This shaft spins a seed-spreading disc at 1,300 rpm, with 1.5 N·m at peak. Height zero is the disc's upper face.

From the top down: the motor's output has an 8.04 mm bore from 74.5 to 85, with one flat 3.22 mm from the axis. Two 688 bearings, 8 mm bore, sit at 67 to 72 and 32 to 37, and the shaft must keep them at that distance and hang from the lower one. A flange with an 8.03 mm bore fills 0 to 27; two M4 set screws, at 8.5 and 15.5, fix it. The disc and its washer, 4.5 mm together with holes of 6.3 mm or more, go under the flange, and an M6 wing nut with a body 7.8 mm high holds them.

Crews take the disc off daily, and the nut must never drop in flight. Seed dressing is corrosive. 20,000 a year.

The part is long, thin and stepped, so it is turned from bar. 303 stainless cuts freely and stands the dressing.

A 10 mm collar between the bearings, from 37 to 67, keeps them apart, and the shaft hangs by it on the lower one. Above and below, the shaft is 8 mm.

Two flats are milled 3.2 mm from the axis. The upper one matches the motor's bore. The lower one, from 4 to 20, lets the set screws bear squarely, and their burrs don't jam the flange when it comes off. Counting only the 7.2 mm circle left beside a flat, 1.5 N·m makes about 20 MPa.

Below zero the shaft steps down to 6 mm for the disc and wing nut, and ends at −18. A 1.6 mm cross hole at −14, just under the nut's body, takes a spring clip. If the nut loosens, the clip stops it, and it comes out by hand.

The part in build123d (millimetres):

```python
"""Disc shaft. The disc's upper face, height zero in the brief, is at z = 58 here."""

import math
from build123d import *

SLEEVE_Z0 = 88
SLEEVE_Z1 = 130
DISC_Z = 55
DISC_T = 3
CUT = Mode.SUBTRACT
ACROSS = Plane((0, 0, 0), (1, 0, 0), (0, -1, 0))  # sketches in x and z; heights run toward -y
ALONG = Plane.YZ  # sketches in y and z; heights run along x


def tan(angle):
    return math.tan(math.radians(angle))


def rect(x0, x1, y0, y1):
    (x0, x1), (y0, y1) = sorted((x0, x1)), sorted((y0, y1))
    return [(x0, y0), (x1, y0), (x1, y1), (x0, y1)]


def outline(points, radius=0, inset=0):
    """A polygon with rounded corners (a third number is that corner's own radius), drawn inset inside its points."""
    corners = [Vector(p[0], p[1]) for p in points]
    sense = math.copysign(1, sum(a.cross(b).Z for a, b in zip(corners, corners[1:] + corners[:1])))
    arcs = []
    for k, corner in enumerate(corners):
        before, after = (corner - corners[k - 1]).normalized(), (corners[(k + 1) % len(corners)] - corner).normalized()
        turn = sense * math.atan2(before.cross(after).Z, before.dot(after))
        inward = Vector(0, 0, sense).cross(before + after).normalized()
        corner += inward * inset / math.cos(turn / 2)
        r = points[k][2] if len(points[k]) > 2 else radius
        r = max(r - inset * math.copysign(1, turn), 0.3) if r else 0
        run, rise = r * abs(math.tan(turn / 2)), math.copysign(r / math.cos(turn / 2) - r, turn)
        arcs.append((corner - before * run, corner + inward * rise, corner + after * run))
    edges = []
    for arc, following in zip(arcs, arcs[1:] + arcs[:1]):
        if (arc[0] - arc[2]).length > 1e-6:
            edges.append(Edge.make_three_point_arc(*arc))
        edges.append(Edge.make_line(arc[2], following[0]))
    return Face(Wire(edges))


def stack(sections, plane=Plane.XY, mode=Mode.ADD):
    """A ruled loft through (height, sketch) pairs."""
    loft([plane.offset(z) * sketch for z, sketch in sections], ruled=True, mode=mode)


def prism(points, radius, z0, z1, draft=0, plane=Plane.XY, mode=Mode.ADD, inset=0):
    """An outline extruded from z0 to z1, narrowing by the draft angle."""
    if draft:
        stack([(z0, outline(points, radius, inset)), (z1, outline(points, radius, inset + abs(z1 - z0) * tan(draft)))], plane, mode)
    else:
        extrude(plane.offset(z0) * outline(points, radius, inset), z1 - z0, dir=plane.z_dir, mode=mode)


def turned(profile, place=Location(), mode=Mode.ADD):
    """A profile of (radius, height) revolved about the z of place."""
    add(place * Solid.revolve(ACROSS * outline(profile), 360, Axis.Z), mode=mode)


def post(x, y, d, z0, z1, draft=0, plane=Plane.XY, mode=Mode.ADD):
    """A round boss or hole of diameter d at z0, narrowing toward z1."""
    turned([(0, z0), (d / 2, z0), (d / 2 - abs(z1 - z0) * tan(draft), z1), (0, z1)], Location(plane) * Pos(x, y), mode)


SHAFT_Z0, SHAFT_Z1, SHAFT_FLAT, CLIP_HOLE_Z = 40, 142, 3.2, 44
SHAFT_FLATS = [(SLEEVE_Z1 + 2, SHAFT_Z1 + 1), (62, 78)]


def disc_shaft_profile():
    low, high, seat = SLEEVE_Z0 + 7, SLEEVE_Z1 - 5, DISC_Z + DISC_T
    return [(0, SHAFT_Z0), (2.3, SHAFT_Z0), (3, SHAFT_Z0 + 0.7), (3, seat), (3.6, seat), (4, seat + 0.4), (4, low), (5, low), (5, high), (4, high), (4, SHAFT_Z1 - 0.5), (3.5, SHAFT_Z1), (0, SHAFT_Z1)]


with BuildPart() as shaft:
    turned(disc_shaft_profile())
    for z0, z1 in SHAFT_FLATS:
        prism(rect(SHAFT_FLAT, 6, -6, 6), 0, z0, z1, mode=CUT)
    post(0, CLIP_HOLE_Z, 1.6, -4, 4, 0, ALONG, CUT)

result = shaft.part
```
